The main link of a palletizing robot joins the shoulder drive to the elbow, 1,200 mm away. Across the arm, sizes count from the elbow eye's middle. The shoulder reducer's output face lies 30 to the right, with a 240 pilot, twelve M16 threads and a 12 mm dowel on a 196 circle; its body, up to 322 across, extends left to a fixed wall at 95. The elbow eye is 160 wide; its pin has 70 mm ends, seats 140 out on either side, and is held by four M6 on a 92 circle at the left. About 560 kg hangs there, and the drive peaks at 12,250 N m. A fixed block stands 243 from the shoulder axis, to the rear and 12° below the horizontal. Its two buffers, 50 across, centred 67 to the left and with their faces 50 from its middle, must stop the arm at +96.5° and -47.5° of lean (forward is plus), with 50 kN. Yearly need: 600.

Stiffness and a hub that swallows the reducer call for a hollow casting. Ductile iron is poured in sand round two cores, with 16 mm walls.

The hub is 376 mm across and open to the left, so the reducer sits inside it. A 30 mm wall takes the twelve M16 screws. Toward the elbow the arm narrows, to 165 × 180 at 660 from the shoulder axis. Peak torque leaves 12,250 × 540 / 1,200 = 5,500 N m there; over some 200 cm³ that is 28 MPa, even with the long opening in the rear wall that supports the core.

At the elbow, two cheeks 55 mm thick stand 170 apart, 5 clear of the eye on each side. A rib of the same thickness joins them behind the gap and feeds iron to the lower cheek as it freezes. Two buttressed lugs on the hub meet the buffers, one for each end of travel.

The model, in CadQuery:

```python
"""Lower arm: X runs along it from the shoulder axis, Y forward, Z to the left from the elbow eye's middle."""

import math
import cadquery as cq

LOWER_LONG = 1200
LOWER_W = -55
A2_RANGE = (-46, 95)
STOCK = 3
DRAFT = 1.5
LEAD = 0.8
BEVEL = STOCK + 2
MOUTH = 0.5
DOWEL_PLAY = 0.1
CLAMP_HOLE = 9  # holes by which a casting is screwed to the table
PITCH = {6: 1}
TAP_DRILL = {6: 5, 12: 10.2}
CLEARANCE = {16: 17.5}
SPOT = {16: 28}
NY = (0, -1, 0)
PZ = (0, 0, 1)
NZ = (0, 0, -1)


def ring(count, pcd, x=0, y=0):
    """Points on a pitch circle, half a step off the X axis."""
    angles = [math.radians((180 + 360 * k) / count) for k in range(count)]
    return [(x + pcd / 2 * math.cos(a), y + pcd / 2 * math.sin(a)) for a in angles]


def belt(circles, grow=0.0, z=0.0):
    """Lines and arcs laid anticlockwise round circles (x, y, r)."""
    outline = cq.Workplane("XY", origin=(0, 0, z))
    if len(circles) == 1:
        x, y, r = circles[0]
        return outline.moveTo(x, y).circle(r + grow)
    ways = [
        math.atan2(yb - ya, xb - xa) + math.asin((ra - rb) / math.hypot(xb - xa, yb - ya))
        for (xa, ya, ra), (xb, yb, rb) in zip(circles, circles[1:] + circles[:1])
    ]
    for k, (x, y, r) in enumerate(circles):
        turn = (ways[k] - ways[k - 1]) % math.tau
        first, middle, last = [
            (x + (r + grow) * math.sin(way), y - (r + grow) * math.cos(way))
            for way in (ways[k - 1], ways[k - 1] + turn / 2, ways[k])
        ]
        outline = outline.lineTo(*first) if k else outline.moveTo(*first)
        outline = outline.threePointArc(middle, last)
    return outline.close()


def lump(circles, low, high, parting=0, draft=DRAFT):
    """A cast body on that outline, which holds at the parting and drafts away from it."""
    levels = sorted({low, high, min(max(parting, low), high)})
    slope = math.tan(math.radians(draft))
    wires = [belt(circles, -slope * abs(z - parting), z).val() for z in levels]
    return cq.Workplane(obj=cq.Solid.makeLoft(wires, True))


def turned(points, at, way):
    """A tool turned from a profile (r, z), set at a point and looking that way."""
    tool = cq.Workplane("XZ").polyline(points).close().revolve(360, (0, 0, 0), (0, 1, 0))
    return tool.val().moved(cq.Plane(at, normal=way).location)


def seat(at, way, d, deep):
    """A milled bore with a lead-in chamfer at the mouth: the middle of its floor, the way it looks, its diameter and depth."""
    r = d / 2
    return turned([(0, 0), (r, 0), (r, deep - LEAD), (r + LEAD, deep), (r + LEAD, deep + 0.5), (0, deep + 0.5)], at, way)


def drilled(points, level, way, d, deep, tap=0, tap_deep=0, sink=False):
    """Drilled holes: where they start, the way in, the drill and its depth; a thread; with sink, their mouths are broken."""
    r, wide = d / 2, (tap or d) / 2
    mouth = [(wide + MOUTH, -0.5), (wide + MOUTH, 0), (wide, MOUTH)] if sink else [(wide, -0.5)]
    thread = [(wide, tap_deep), (r, tap_deep)] if tap else []
    profile = [(0, -0.5), *mouth, *thread, (r, deep), (0, deep + 0.3 * d)]
    return cq.Workplane("XY").newObject([turned(profile, (x, y, level), way) for x, y in points])


def tapped(points, level, way, size, deep, sink=False):
    return drilled(points, level, way, TAP_DRILL[size], deep + 2 * PITCH[size], size, deep, sink)


def section(x, y0, y1, high, slope):
    """The outline across X at x: y0 to y1 wide at mid height, high to either side, nearly square. Both halves lean in from the middle by slope, the draft."""
    y, half, power, edges = (y0 + y1) / 2, (y1 - y0) / 2, 7, []
    lean = min(slope * high, 0.6 * half)
    for side in (1, -1):
        fine = []
        for k in range(401):
            t = k * math.pi / 400
            rise = abs(math.sin(t)) ** (2 / power) if 0 < k < 400 else 0
            across = math.copysign(abs(math.cos(t)) ** (2 / power), math.cos(t))
            fine.append(cq.Vector(x, y + (half - lean * rise) * across, side * high * rise))
        run = [0]
        for a, b in zip(fine, fine[1:]):
            run.append(run[-1] + (b - a).Length)
        points, i = [fine[0]], 0
        for k in range(1, 12):
            s = run[-1] * k / 12
            while run[i + 1] <= s:
                i += 1
            points.append(fine[i] + (fine[i + 1] - fine[i]) * ((s - run[i]) / (run[i + 1] - run[i])))
        points.append(fine[-1])
        ways = [cq.Vector(0, -lean, way * side * high).normalized() * (run[-1] / 12) for way in (1, -1)]
        edges.append(cq.Edge.makeSpline(points, tangents=ways, parameters=list(range(13)), scale=False))
    return cq.Wire.assembleEdges(edges)


def rounded(row, depth):
    """Rows that close an end over depth: a barrel about Z, which narrows at its tip, for draft."""
    x, y0, y1, half = row
    y = (y0 + y1) / 2
    return [
        (x + depth * (1 - math.sqrt(1 - f * f)), y + (y0 - y) * f, y + (y1 - y) * f, half * (1 - (1 - f) ** 4 * 1.3))
        for f in (0.12, 0.2, 0.3, 0.4, 0.5, 0.6, 0.7, 0.8, 0.87, 0.93, 0.97, 0.99, 1)
    ]


def even(rows, count=40):
    """Rows at even steps, on curves that pass through the given ones and never overshoot them: a loft through uneven sections bulges."""
    steps = [math.hypot(b[0] - a[0], max(abs(v - u) for u, v in zip(a[1:], b[1:]))) for a, b in zip(rows, rows[1:])]
    rates = [[(v - u) / h for u, v in zip(a, b)] for a, b, h in zip(rows, rows[1:], steps)]
    slopes = [rates[0], *([2 * p * q / (p + q) if p * q > 0 else 0 for p, q in zip(a, b)] for a, b in zip(rates, rates[1:])), rates[-1]]
    out = []
    for i in range(count):
        s, k = i * sum(steps) / (count - 1), 0
        while k < len(steps) - 1 and s > steps[k]:
            s, k = s - steps[k], k + 1
        t, h = s / steps[k], steps[k]
        out.append(tuple(
            (1 + 2 * t) * (1 - t) ** 2 * a + t * (1 - t) ** 2 * h * p + t * t * (3 - 2 * t) * b + t * t * (t - 1) * h * q
            for a, b, p, q in zip(rows[k], rows[k + 1], slopes[k], slopes[k + 1])
        ))
    return out


def neighbours(rows):
    """Each row with the ones before and after it."""
    return zip(rows[:1] + rows, rows, rows[1:] + rows[-1:])


def inset(rows, wall):
    """The rows of the room inside a wall."""
    out = []
    for before, (x, y0, y1, half), after in neighbours(rows):
        back, front, side = [wall * math.hypot(1, (b - a) / (after[0] - before[0])) for a, b in zip(before[1:], after[1:])]
        out.append((x, y0 + back, y1 - front, half - side))
    return out


def body(rows):
    """A smooth solid along X through rows (x, back edge, front edge, half width)."""
    sections = []
    for a, row, b in neighbours(even(rows)):
        steep = min(math.hypot(1, max(abs(b[1] - a[1]), abs(b[2] - a[2])) / (b[0] - a[0])), 4)
        sections.append(section(*row, math.tan(math.radians(DRAFT)) * steep))
    return cq.Workplane(obj=cq.Solid.makeLoft(sections))


# the reducer at the shoulder, whose axis is A2
REDUCER_OUTSIDE = 322
REDUCER_LONG = 125  # from the case's face to the output face
REDUCER_CARRIER = 240
REDUCER_OUT_PCD = 196
REDUCER_OUT_COUNT = 12
REDUCER_DOWEL = 12  # clocks the output, on its pitch circle
PILOT_DEEP = 6
MOUNT_WALL = 30  # of the castings that carry the arm reducers
A2_FACE_W = 40
BIG_SEAL = (70, 90, 10)
FORK_IN = 85
FORK_OUT = 140
FEED_RIB = FORK_OUT - FORK_IN  # as thick as a cheek
PIN_BOLTS = ring(4, 92, LOWER_LONG)
STOP_SIZE = (80, 60, 55)
BUFFER = (50, 20, 28)
STOP_REACH, OVERRUN = STOP_SIZE[1] / 2 + BUFFER[1], 1.5  # a buffer's face from the block's middle; degrees past its range at which an arm meets it


def stop_lug(side, *back):
    """The outline of a buttressed lug that meets the buffer on that side of the X axis; back: its corners (x, y) from the tip to the root."""
    return [(x, side * (STOP_REACH + 6 + y), 6) for x, y in ((150, 0), *back)][::side]


HUB_R = 188
A2_STOP_ANGLE = -12

# rows (along, back edge, front edge, half width)
LOWER_ROWS = [(-HUB_R, -HUB_R, HUB_R, 90), (100, -166, 194, 90), (224, -97, 186, 90), (330, -48, 177, 90), (460, -22, 165, 90), (660, -20, 145, 90),
              (880, -37, 119, 92), (990, -51, 104, 112), (1085, -67, 90, 135), (LOWER_LONG + 78, -78, 78, 136)]
LOWER_WALL = 16
LOWER_SEAT = A2_FACE_W - REDUCER_LONG - LOWER_W
LOWER_BOSSES = [(225, 85), (394, 60), (807, 48)]
LOWER_LUGS = [(A2_RANGE[1] + OVERRUN, stop_lug(-1, (247, 0), (228, 40), (110, 84))), (A2_RANGE[0] - OVERRUN, stop_lug(1, (266, 0), (266, 16), (190, 110)))]  # the lean at which each meets the stop


def lower_arm_blank():
    blank = body(rounded(LOWER_ROWS[0], HUB_R) + LOWER_ROWS[1:-1] + rounded(LOWER_ROWS[-1], -78)[::-1])
    pads = lump([(LOWER_LONG, 0, 65)], -FORK_OUT - STOCK, FORK_OUT + STOCK).faces("|Z").edges().chamfer(BEVEL)
    blank = blank.union(pads)
    for x, y in LOWER_BOSSES:
        blank = blank.union(lump([(x, y, 27)], 78, 94).faces(">Z").edges().fillet(3))
    for lean, lug in LOWER_LUGS:
        buttress = lump(lug, -15, 86, draft=1).faces("|Z").edges().fillet(3)
        blank = blank.union(buttress.rotate((0, 0, 0), (0, 0, 1), A2_STOP_ANGLE - 90 - lean))
    # a cast pocket that widens from its floor to its mouth
    pocket = lump([(0, 0, 122)], -95, LOWER_SEAT - 32, -95, 2).faces(">Z").edges().fillet(6)
    return blank.cut(pocket)


def link_window(start, end, half, back, front):
    """A long opening through the front or back wall."""
    return (
        cq.Workplane("XZ", origin=((start + end) / 2, front, 0))
        .rect(end - start, 2 * half)
        .extrude(front - back)
        .edges("|Y")
        .fillet(36)
    )


def feed_rib(x, y, way):
    """Behind a fork's cross wall at x, a rib runs from cheek to cheek: the riser on the upper one feeds the lower one through it."""
    return belt([(x + way * FEED_RIB / 2, y, FEED_RIB / 2), (x, y, FEED_RIB / 2 + 8)], z=-FORK_OUT).extrude(2 * FORK_OUT)


def lower_arm_room():
    first, *rest, last = inset(LOWER_ROWS[:-1], LOWER_WALL)
    first = (first[0] + LOWER_WALL, *first[1:])
    last = (last[0] - 2, *last[1:])
    mount = lump([(0, 0, 142)], -100, LOWER_SEAT + PILOT_DEEP, -100).faces(">Z").edges().fillet(5)
    return (
        body(rounded(first, HUB_R - LOWER_WALL) + rest + [last])
        .cut(mount)
        .union(cq.Workplane("XY", origin=(0, 0, 20)).circle(REDUCER_OUTSIDE / 2 + 3).extrude(72))
        .union(link_window(260, 975, 64, -90, 40))
        .cut(feed_rib(1100, 12, -1))
    )


def fork_room(x, start, end, back, front):
    """The gap between the cheeks, from start to end along the link, with the cored pin holes."""
    gap = (
        cq.Workplane("XZ", origin=((start + end) / 2, front, 0))
        .rect(end - start, 2 * FORK_IN)
        .extrude(front - back)
        .edges("|Y")
        .fillet(10)
    )
    return gap.union(cq.Workplane("XY", origin=(x, 0, 0)).cylinder(2 * (FORK_OUT + STOCK + 1), BIG_SEAL[0] / 2 - STOCK))


arm = lower_arm_blank().cut(lower_arm_room()).cut(fork_room(LOWER_LONG, 1100, LOWER_LONG + 100, -90, 100))

# reducer seat, then the pin bores and outer faces of both cheeks
arm = arm.cut(seat((0, 0, LOWER_SEAT), PZ, REDUCER_CARRIER, PILOT_DEEP))
for side in (1, -1):
    arm = arm.cut(seat((LOWER_LONG, 0, side * (FORK_IN - 2)), (0, 0, side), BIG_SEAL[0], FORK_OUT - FORK_IN + 2))
for side in (1, -1):
    arm = arm.cut(cq.Workplane("XY", origin=(LOWER_LONG, 0, side * FORK_OUT)).circle(64).extrude(side * (STOCK + 1)))

# clearance holes for the reducer's output, each with a flat seat
output = ring(REDUCER_OUT_COUNT, REDUCER_OUT_PCD)
spot_level = LOWER_SEAT - MOUNT_WALL
arm = (
    arm.cut(cq.Workplane("XY", origin=(0, 0, spot_level - STOCK - 0.5)).pushPoints(output).circle(SPOT[16] / 2).extrude(STOCK + 0.5))
    .cut(drilled(output, spot_level, PZ, CLEARANCE[16], MOUNT_WALL + 2))
    .cut(drilled([(REDUCER_OUT_PCD / 2, 0)], LOWER_SEAT, NZ, REDUCER_DOWEL + DOWEL_PLAY, 22))
)

# each axis has a reamed zero hole on either link: a gauge with two pins drops into both when the axis stands at zero
arm = arm.cut(turned([(0, -0.5), (4, -0.5), (4, 11), (3.9, 11), (0, 11 + 0.3 * 7.8)], (0, HUB_R + 1, 0), NY))

# clamp holes; two are opened out to M12, for the eyebolts by which a link is hoisted
arm = (
    arm.cut(drilled(LOWER_BOSSES[::2], 94, NZ, TAP_DRILL[12], 30, 12, 26, sink=True))
    .cut(drilled(LOWER_BOSSES[1:2], 94, NZ, CLAMP_HOLE, 30, sink=True))
    .cut(tapped([point for boss in LOWER_BOSSES[1:] for point in ring(4, 34, *boss)], 94, NZ, 6, 10, sink=True))
    .cut(tapped(PIN_BOLTS, FORK_OUT, NZ, 6, 17))
    .cut(drilled(LOWER_BOSSES, -94, PZ, CLAMP_HOLE, 30))
)

result = arm
```
